- A spring throws a spindle through 120°. This crank passes the throw to a star wheel on the switch's rotor and ends it on a fixed pin.
- Datum: the spindle's axis, with 0° toward the rotor's axis, 90 away. The spindle is hexagon steel, 22.225 across flats, with a corner at 0° at each end of the throw.
- The star wheel is struck by hardened 12 mm pins on a radius of 57. One drives it over, another back. At each end of the throw, one of them must stand at 0°.
- The fixed stop pin is 12 in diameter and stands at 58, 180°. It ends the throw both ways.
- Room: 72.7 round the axis, and 7.3 along it. Within 20 of the axis there are 9 more on the star wheel's side, and none on the other.
- Hand and spring together can press the crank onto its stop with 130 N m.
- Some cranks are fitted turned over.
- 800 a year, for 1,000 operations each.

Four points have to be tied to one hexagon, all in one plane, so a flat plate does it. I cut it by laser from 6.35 mm S355, which welds well to the spindle. The hexagon hole has 0.1 of play at each flat, so the weld takes the torque first. It must be a 3 mm fillet all round the hexagon: 130,000 / (77 x 2.1 x 11.1) = 72 MPa in its throat. It goes on the star wheel's side, where the fingers stay 20 off the axis and clear it. Should it crack, the hexagon takes over after 0.9° of turn. Being flat, it also works turned over.

The two drive pins sit 120° apart, the same as the throw, so that one replaces the other at 0°. Their holes are reamed 0.02 under size for a press fit.

Two further arms meet the stop pin, one from each side. At each end of the throw one of them stands 16.6° beside it, which is half an arm plus half a pin.

All arms are 21 wide, which leaves 4.5 round a drive pin. On the stop, an arm bends where it leaves the 80 mm hub: 130,000 / 55.6 x 17 / (6.35 x 21² / 6) = 85 MPa. The corners there have 3 mm radii.

The model, in CadQuery:

```python
"""Drive crank. One of its two pins throws the star wheel over, the other back. Its two other arms land on the stop pin."""

from math import asin, cos, degrees, hypot, radians, sin
import cadquery as cq


def polar(radius, angle):
    return radius * cos(radians(angle)), radius * sin(radians(angle))


PLATE = 6.35
TIGHT = 0.02  # holes for pressed pins and bushes are reamed so much under size
THROW = 120
SPINDLE_HEX = 22.225
CRANK_HEX = SPINDLE_HEX + 0.2
DRIVE_R = 57
TOGGLE_R = 40
STOP_R = 58
PIN = 12
LOBE_W = 21
STOP_ARM, STOP_BESIDE = STOP_R + 2, degrees(asin((LOBE_W + PIN + 0.2) / 2 / STOP_R))

lobes = [polar(DRIVE_R, angle) for angle in (0, THROW)]
arms = [
    (DRIVE_R, 0),
    (DRIVE_R, THROW),
    (STOP_ARM, 180 - STOP_BESIDE),
    (STOP_ARM, 180 + THROW + STOP_BESIDE),
]

crank = cq.Workplane("XY").circle(TOGGLE_R).extrude(PLATE)
for reach, angle in arms:
    arm = (
        cq.Workplane("XY")
        .center(*polar(reach / 2, angle))
        .slot2D(reach + LOBE_W, LOBE_W, angle)
        .extrude(PLATE)
    )
    crank = crank.union(arm)

crank = (
    crank.edges("|Z")
    .filter(lambda e: hypot(e.Center().x, e.Center().y) < TOGGLE_R + 0.1)
    .fillet(3)
)

crank = crank.cut(cq.Workplane("XY").polygon(6, CRANK_HEX / cos(radians(30))).extrude(PLATE))
crank = crank.cut(cq.Workplane("XY").pushPoints(lobes).circle((PIN - TIGHT) / 2).extrude(PLATE))

result = crank
```
